- Job: joins a servo's output horn to a cord spool. The spool must drive when pushed in, and run free when pulled out 3 mm by hand. It stays where it is put.
- Datum: the horn's face, on the axis.
- Horn: 20.5 mm across and 2 mm thick, with a pilot 7.95 mm across and 2.2 mm high, and eight M2 threads on a 16 mm circle.
- Spool, in acetal: its end face comes 4 mm from the datum. It has a 6 mm bore, 11 mm deep, and eight pockets 4.2 mm across and 2.6 mm deep on a 16 mm circle.
- Torque: 0.54 N m lasting, 2.7 N m at stall.
- The cord's two ends pull the spool sideways, both the same way, with 26 N each, 9 mm and 45 mm from the datum. The spool's far end runs in a seat in the housing, 52 to 57 mm from the datum.
- Indoors, dry. 50 a year.

The hub is a flange with a post. The flange is 20.5 mm across and 4 mm thick, and an 8 mm recess centres it on the horn's pilot.

Four 2.2 mm holes take M2 cap screws into every second thread of the horn. Their heads stand 2 mm proud and enter the spool's pockets, so they serve as driving dogs. At stall each takes 2.7 / 0.008 / 4 = 84 N. A 3 mm pull clears them by 1 mm.

The post is 5.9 mm across and 9 mm long, so the pulled spool still overlaps it by 4.7 mm between the chamfers. Even if the pull of both cord ends bears on its tip, the root sees 52 N x 9 mm / 20.2 mm³ = 23.2 MPa, and five times that, 116 MPa, at stall. Aluminium 6061-T6 bears both, as it yields at about 275 MPa.

A groove 4.5 mm across and 1.5 mm wide, 6 mm up the post, holds a 1 mm O-ring. The spool's bore squeezes it by a quarter, and that friction keeps the spool in either place.

All faces are round, so it is turned: post and flange first, then the horn side. The post is held to h9 and Ra 1.6 for sliding. The recess is held to H9, 8.000 to 8.036 mm: it has only 0.05 mm of play on the pilot, and a general tolerance of 0.2 mm either way could leave it 0.15 mm too small to go on. The model below is drawn to nominal sizes, and its comments give both tolerances and the post's finish. The screw holes are drilled in a jig.

The part in build123d (millimetres):

```python
"""Drive hub. It is screwed to the servo's horn. The spool slides on its post, and the friction ring keeps it where it is put.
The datum, the horn's face, lies at z = -27, and the post points toward +z."""

import math
from build123d import *

BASE = (Align.CENTER, Align.CENTER, Align.MIN)
HORN_FACE = -27
HORN = 20.5
HORN_CIRCLE = 16
HORN_BOSS = 8  # the recess on the horn's pilot, held to H9
HORN_THREADS = [(HORN_CIRCLE / 2 * math.cos(t), HORN_CIRCLE / 2 * math.sin(t)) for t in map(math.radians, range(0, 360, 45))]
HORN_HOLES = HORN_THREADS[1::2]
HUB_THICK, PILOT_DEPTH, POST, POST_LENGTH, RING_GROOVE, RING_GROOVE_WIDTH, RING_AT = 4, 2.6, 5.9, 9, 4.5, 1.5, 6  # the post's diameter is held to h9, at Ra 1.6
HUB_FACE = HORN_FACE + HUB_THICK
HUB_PROFILE = [(POST - 1, HUB_FACE + POST_LENGTH), (POST, HUB_FACE + POST_LENGTH - 0.8), (POST, HUB_FACE), (HORN, HUB_FACE), (HORN, HORN_FACE)]


def post(places, d, start, end, mode=Mode.ADD):
    """Upright cylinders from z to z, in the part being built."""
    with Locations(*[(x, y, min(start, end)) for x, y in places]):
        Cylinder(d / 2, abs(end - start), align=BASE, mode=mode)


def turned(corners):
    """A body round z through corners of (diameter, z), for the caller to add."""
    with BuildPart(mode=Mode.PRIVATE) as body:
        with BuildSketch(Plane.XZ):
            with BuildLine():
                Polyline(*[(d / 2, z) for d, z in corners], close=True)
            make_face()
        revolve(axis=Axis.Z)
    return body.part


ends = [HUB_FACE + RING_AT + side * RING_GROOVE_WIDTH / 2 for side in (-1, 1)]
with BuildPart() as hub:
    add(turned([(0, HUB_FACE + POST_LENGTH), *HUB_PROFILE, (HORN_BOSS + 0.6, HORN_FACE), (HORN_BOSS, HORN_FACE + 0.3), (HORN_BOSS, HORN_FACE + PILOT_DEPTH), (0, HORN_FACE + PILOT_DEPTH)]))
    add(turned([(RING_GROOVE, ends[0]), (HORN, ends[0]), (HORN, ends[1]), (RING_GROOVE, ends[1])]), mode=Mode.SUBTRACT)
    post(HORN_HOLES, 2.2, HORN_FACE, HUB_FACE, Mode.SUBTRACT)

result = hub.part
```
